Four of these hold a battery plate above the clamp plate of a small aircraft, so 2,000 are needed a year.

Datum: the clamp plate's top face, on the post's axis.
- The battery plate's underside lies at 41 mm.
- Both plates have a 4.8 mm hole on the axis. The clamp plate is 3 mm thick, the battery plate 2.5 mm.
- The post must centre both plates, and the screws must clamp them firmly.
- An M3 screw comes from each end and reaches up to 8.5 mm into the post.
- A circuit board's edge passes 7 mm from the axis.
- Load: 15 N of compression, a front post's share of the battery's push at full thrust, besides the screws' pull.
- Outdoors, dry. Keep it light.

The two plates need a fixed distance and a common centre, so the post has shoulders 41 mm apart and a pilot beyond each. The pilots are 4.7 mm across in 4.8 mm holes. They are 1.5 mm long, shorter than either plate is thick, so the screws pull the plates on to the shoulders and not on to the pilots.

It is turned from 6061-T6 bar. Fifteen newtons is only about 1 MPa on the tapped waist, so stiffness and thread room set the sizes. The ends are 7 mm across for a bearing shoulder. They taper to a 5 mm waist, which saves weight and keeps well clear of the board.

Each end is tapped M3 for 10 mm in a hole drilled 12.5 mm deep, more than the screws reach. Both ends are alike, so the post can't be fitted the wrong way up.

The part in CadQuery (millimetres):

```python
"""Short post. z = 0 is the lower pilot's end, 1.5 mm below the clamp plate's top face."""

import math
import cadquery as cq

LEAD_IN = 0.3
SHORT_POST = 41                                 # between its shoulders
PILOT_D = 4.7
PILOT_H = 1.5
POST_D = 5
POST_END_D = 7
POST_FOOT = 2.5
POST_TAPER = 2
POST_THREAD, POST_DRILLED = 10, 12.5


def turned(points):
    """A round piece about the z axis, from the (radius, z) points of half its section."""
    return cq.Workplane("XZ").polyline(points).close().revolve(360, (0, 0), (0, 1))


def tapped(d, pitch, thread, drilled):
    """A blind tapped hole that runs up from z = 0, with the drill's point."""
    core = (d - pitch) / 2
    return turned([(0, 0), (d / 2, 0), (d / 2, thread), (core, thread), (core, drilled), (0, drilled + core / math.tan(math.radians(59)))])


def post(length, outside):
    """A turned post, tapped M3 at both ends."""
    hole = tapped(3, 0.5, POST_THREAD, POST_DRILLED)
    return (
        turned([(0, 0), *outside, (0, length)])
        .cut(hole)
        .cut(hole.mirror("XY", (0, 0, length / 2)))
    )


def short_post_end():
    """From the pilot's end to the waist."""
    r, foot = PILOT_D / 2, PILOT_H + POST_FOOT
    return [(r - LEAD_IN, 0), (r, LEAD_IN), (r, PILOT_H), (POST_END_D / 2, PILOT_H), (POST_END_D / 2, foot), (POST_D / 2, foot + POST_TAPER)]


length, end = SHORT_POST + 2 * PILOT_H, short_post_end()

result = post(length, end + [(r, length - z) for r, z in reversed(end)])
```
